We need a cover over the encoder at the back of a servo motor, which also carries the signal receptacle on top. All sizes run from the joint plane and the motor's axis.

The rear shield has a round spigot, 78 across, standing 2.4 past the joint plane, and four M4 threads at radius 52 on the diagonals. Each thread opens in a metal pad 8 across, whose top lies in the joint plane. A gasket 2 thick lies in the joint, and the pads stop it at 1.6. Inside, the encoder is 46 across and ends at 44 with its socket; its leads loop within radius 37. Four more leads leave the shield up to 47.3 above the axis.

The receptacle stands upright, centred at 34.9. It has a 33.5 square flange with its own gasket, a body 18.4 across, and M3 screws on a 27.5 square. Two plugs hang 9 below its flange, within 8 either side of the middle, and must stay plugged in while the cover slides off rearward.

Stay within 75 of the joint. IP65, oil and coolant splash, 20,000 a year.

The leads and plugs lie too far above the axis for a round that just clears the encoder, so the section is a keyhole: a round of radius 39.2 inside, with a tunnel on top that runs out through the joint. The tunnel is 11.5 either side of the middle and 48 high at the mouth, which clears the leads and lets the cover slide off past the encoder.

It is die-cast in A380. Inside and outside both taper rearward by 1.3°, so no slide is needed for the room. The wall is about 3 and the whole is 53 long.

The receptacle's pad is milled flat at 51 above the axis, with a 19 hole. Its M3 threads go down into the thick side walls of the tunnel, not into the room, so they cannot leak. A foot 5 thick has four ears, which the M4 screws pull down onto the shield's pads. The pads take the pull, and the foot's stiffness keeps the gasket pressed between them. The mouth clears the spigot by 0.2 all round, enough to centre it.

CAD program (build123d, mm):

```python
"""Encoder cover."""

import functools
import math
from build123d import *

THREADS = {2.5: (0.45, 2.05), 3: (0.5, 2.5), 4: (0.7, 3.3), 5: (0.8, 4.2), 6: (1.0, 5.0)}
DRILL_POINT = 140
STOCK = 0.5  # machining stock on the die castings
CAST_FILLET = 1  # at the roots of hubs, ribs and walls
FRAME = 130
FLANGE_T = 12
HOUSING_L = 92
HOUSING_END = FLANGE_T + HOUSING_L
SHIELD_L = 49
SHIELD_END = HOUSING_END + SHIELD_L
COVER_SPIGOT = (72.5, 78, 4)  # bore, outside, height
COVER_SCREW_R = 52
FRAME_GASKET = (2, 1.6)
COVER_AT = SHIELD_END + FRAME_GASKET[1]
COVER_L = 53
COVER_R = 42.3
COVER_WALL = 3
COVER_DRAFT = 1.3
COVER_FLANGE = (45.5, 5)  # radius and thickness
COVER_EAR_R = 6.4
COVER_HOLE = 4.5
TUNNEL_HALF = (10.5, 17.5)  # inside and outside
TUNNEL_ROOF = 47
PAD_TOP = 51
PAD_HOLE = 19
SIGNAL_AT = 189.5
SIGNAL_FLANGE = (33.5, 3, 3)  # side, corner, thickness
SIGNAL_SCREWS = 27.5


def tan(degrees):
    return math.tan(math.radians(degrees))


def turn(point, degrees):
    """The point turned about the axis."""
    c, s = math.cos(math.radians(degrees)), math.sin(math.radians(degrees))
    return (point[0] * c - point[1] * s, point[0] * s + point[1] * c)


def ring_of(point, count, first=0):
    return [turn(point, first + k * 360 / count) for k in range(count)]


COVER_HOLES = ring_of((COVER_SCREW_R, 0), 4, 45)
SIGNAL_HOLES = ring_of((SIGNAL_SCREWS / 2, SIGNAL_SCREWS / 2), 4)
SIGNAL_THREAD = (7.5, 9)


def half_section(points):
    """Half of a round piece's section, from (radius, z) corners."""
    with BuildSketch(Plane.XZ) as section:
        with BuildLine():
            Polyline(*points, close=True)
        make_face()
    return section.sketch


def turned(points):
    with BuildPart() as body:
        revolve(half_section(points), Axis.Z)
    return body.part


def level(sketch, z):
    return Pos(0, 0, z) * sketch


def disc(diameter, z=0, at=(0, 0)):
    with BuildSketch(Plane.XY.offset(z)) as outline:
        with Locations(at):
            Circle(diameter / 2)
    return outline.sketch


def drilled(diameter, depth, thread=None):
    """A blind hole down from z = 0 with the drill's point; thread: its diameter and depth."""
    r = diameter / 2
    mouth = [(thread[0] / 2, 0), (thread[0] / 2, -thread[1]), (r, -thread[1])] if thread else [(r, 0)]
    return turned([(0, 0), *mouth, (r, -depth), (0, -depth - r / tan(DRILL_POINT / 2))])


def tapped(size, depths):
    return drilled(THREADS[size][1], depths[1], (size, depths[0]))


def facing_rear(points, z):
    return [Location((x, y, z)) for x, y in points]


def keyhole(radius, half, top, corner):
    """The cover's section: a round with a tunnel on top for the receptacle."""
    with BuildSketch() as outline:
        with Locations(Rot(0, 0, 90)):
            Circle(radius)
        Rectangle(2 * half, top, align=(Align.CENTER, Align.MIN))
        fillet([v for v in outline.vertices() if abs(abs(v.X) - half) < 0.01], corner)
    return outline.sketch


def cover_foot():
    with BuildSketch() as foot:
        with Locations(Rot(0, 0, 90)):
            Circle(COVER_FLANGE[0])
        Rectangle(2 * TUNNEL_HALF[1] + 5, PAD_TOP + 3.5, align=(Align.CENTER, Align.MIN))
        fillet([v for v in foot.vertices() if v.Y > PAD_TOP], 3)
        with PolarLocations(COVER_SCREW_R - 5, 4, 45):
            SlotCenterToCenter(10, 2 * COVER_EAR_R)
        fillet([v for v in foot.vertices() if abs(math.hypot(v.X, v.Y) - COVER_FLANGE[0]) < 0.01 and min(abs(v.X), abs(v.Y)) > 1], 2)
    return foot.sketch


def cover_mouth(margin=0, top=TUNNEL_ROOF + 1):
    return keyhole(COVER_SPIGOT[1] / 2 + 0.2 + margin, TUNNEL_HALF[0] + 1 + margin, top + margin, 3)


PAD_Z = SIGNAL_AT - COVER_AT


@functools.cache
def cover_casting():
    with BuildPart() as room:
        extrude(level(cover_mouth(), -STOCK), COVER_L - COVER_WALL + STOCK, taper=COVER_DRAFT)
        fillet(room.edges().group_by(Axis.Z)[-1], 1.2)
    with BuildPart() as casting:
        extrude(keyhole(COVER_R, TUNNEL_HALF[1] + 1, PAD_TOP + 1.6, 2.5), COVER_L, taper=COVER_DRAFT)
        fillet(casting.edges().group_by(Axis.Z)[-1], 1)
        extrude(level(cover_foot(), -STOCK), COVER_FLANGE[1] + STOCK, taper=2.5)
        fillet(casting.faces().filter_by(Plane.XY).sort_by(Axis.Z)[1].inner_wires()[0].edges(), CAST_FILLET)
        add(room.part, mode=Mode.SUBTRACT)
    return casting.part


PAD_FROM = PAD_Z - SIGNAL_FLANGE[0] / 2 - 1

with BuildPart() as cover:
    add(cover_casting())
    extrude(disc(2 * FRAME), -2, mode=Mode.SUBTRACT)
    with Locations(*facing_rear(COVER_HOLES, COVER_FLANGE[1])):
        Cylinder(COVER_HOLE / 2, COVER_FLANGE[1], align=(Align.CENTER, Align.CENTER, Align.MAX), mode=Mode.SUBTRACT)
    with Locations((0, PAD_TOP, PAD_FROM)):
        Box(FRAME, 5, COVER_L, align=(Align.CENTER, Align.MIN, Align.MIN), mode=Mode.SUBTRACT)
    with Locations(Location((0, PAD_TOP, PAD_Z), (-90, 0, 0))):
        Cylinder(PAD_HOLE / 2, 8, align=(Align.CENTER, Align.CENTER, Align.MAX), mode=Mode.SUBTRACT)
        with Locations(*SIGNAL_HOLES):
            add(tapped(3, SIGNAL_THREAD), mode=Mode.SUBTRACT)

result = cover.part
```
